- Carries 10 MHz sound from a piezo disc up into water and focuses it, to throw drops out of a microplate well.
- Datum: the basin's ring-shaped seat for the lens, 15 mm inside diameter.
- Basin bore: 18 mm wide up to z 6.2, wider above. A 15 x 2 mm O-ring must seal in it, below the water feed at z 12.
- Nose cone: its spigot presses down at z 8. Above that its bore is 12.4 mm, and water must flow up between cone and lens. From z 45 the bore narrows, to 8 mm at z 46.3 and to 7 mm at z 48.6; the beam must pass.
- Focus wanted at z 64.6, in water (1,480 m/s).
- Piezo disc: 10 mm across, 0.2 mm thick, bonded underneath in the dry with silver epoxy, which conducts. Its upper electrode returns its current through the lens to a screwed-on case with an M12 x 1 thread.
- 150 a year.

Titanium grade 5 stands in water, conducts the disc's return current and carries sound at about 6,100 m/s, four times as fast as water. That ratio lets a shallow hollow focus strongly.

- **Hollow:** 18 mm radius, 10 mm across at the rim. The focal length is 18 / (1 - 1480/6100) = 23.8 mm. With its deepest point at z 40.8, the focus lies at z 64.6.
- **Stem:** 10.6 mm across, just over the 10 mm disc. It leaves a 0.9 mm ring of water inside the cone.
- **Collar:** 17.9 mm across and 8 mm high, clamped between seat and cone. Its groove squeezes the O-ring's 2 mm cord by 25%.
- **Lower end:** an M12 x 1 spigot 6 mm long, with a thread relief so that the case pulls up flat. The disc is bonded to its end, below the seal.

The body is turned. The hollow is ball-milled, polished and given 65 µm of epoxy, a quarter wave: 2,600 m/s / 10 MHz / 4.

The model, in FreeCAD:

```python
"""Lens. Here z = 0 is the basin's floor, 28 mm above the seat from which the brief measures."""

import math
import FreeCAD as App
import Part
from FreeCAD import Vector

LENS_Z = (-28, 13.5)
LENS_R = 18
APERTURE = 10
LENS_THREAD = (12, 1, 6)
RELIEF = (10.5, 1.6)


def turned(points):
    """A piece that is round about Z, from (radius, z) corners."""
    corners = [Vector(r, 0, z) for r, z in points]
    profile = Part.Face(Part.makePolygon(corners + corners[:1]))
    return profile.revolve(Vector(0, 0, 0), Vector(0, 0, 1), 360)


LENS_BORE = 9
SEAT_R = LENS_BORE - 0.05
GROOVE_DEEP = 1.5
GROOVE_W = 2.65
LENS_GROOVE = -25.3
COLLAR_TOP = LENS_Z[0] + 8
LENS_OUT = [
    (SEAT_R, LENS_Z[0]),
    (SEAT_R, LENS_GROOVE),
    (LENS_BORE - GROOVE_DEEP, LENS_GROOVE),
    (LENS_BORE - GROOVE_DEEP, LENS_GROOVE + GROOVE_W),
    (SEAT_R, LENS_GROOVE + GROOVE_W),
    (SEAT_R, COLLAR_TOP),
    (APERTURE / 2 + 0.3, COLLAR_TOP),
    (APERTURE / 2 + 0.3, LENS_Z[1]),
]
LENS_SAG = LENS_R - math.sqrt(LENS_R ** 2 - (APERTURE / 2) ** 2)
LENS_BACK, THREAD_R = LENS_Z[0] - LENS_THREAD[2], LENS_THREAD[0] / 2
LENS_SPIGOT = [
    (THREAD_R - 0.5, LENS_BACK),
    (THREAD_R, LENS_BACK + 0.5),
    (THREAD_R, LENS_Z[0] - RELIEF[1]),
    (RELIEF[0] / 2, LENS_Z[0] - RELIEF[1]),
    (RELIEF[0] / 2, LENS_Z[0]),
]

body = turned([(0, LENS_BACK), *LENS_SPIGOT, *LENS_OUT, (0, LENS_Z[1])])
ball = Part.makeSphere(LENS_R, Vector(0, 0, LENS_Z[1] - LENS_SAG + LENS_R))

result = body.cut(ball)
Part.show(result)
```
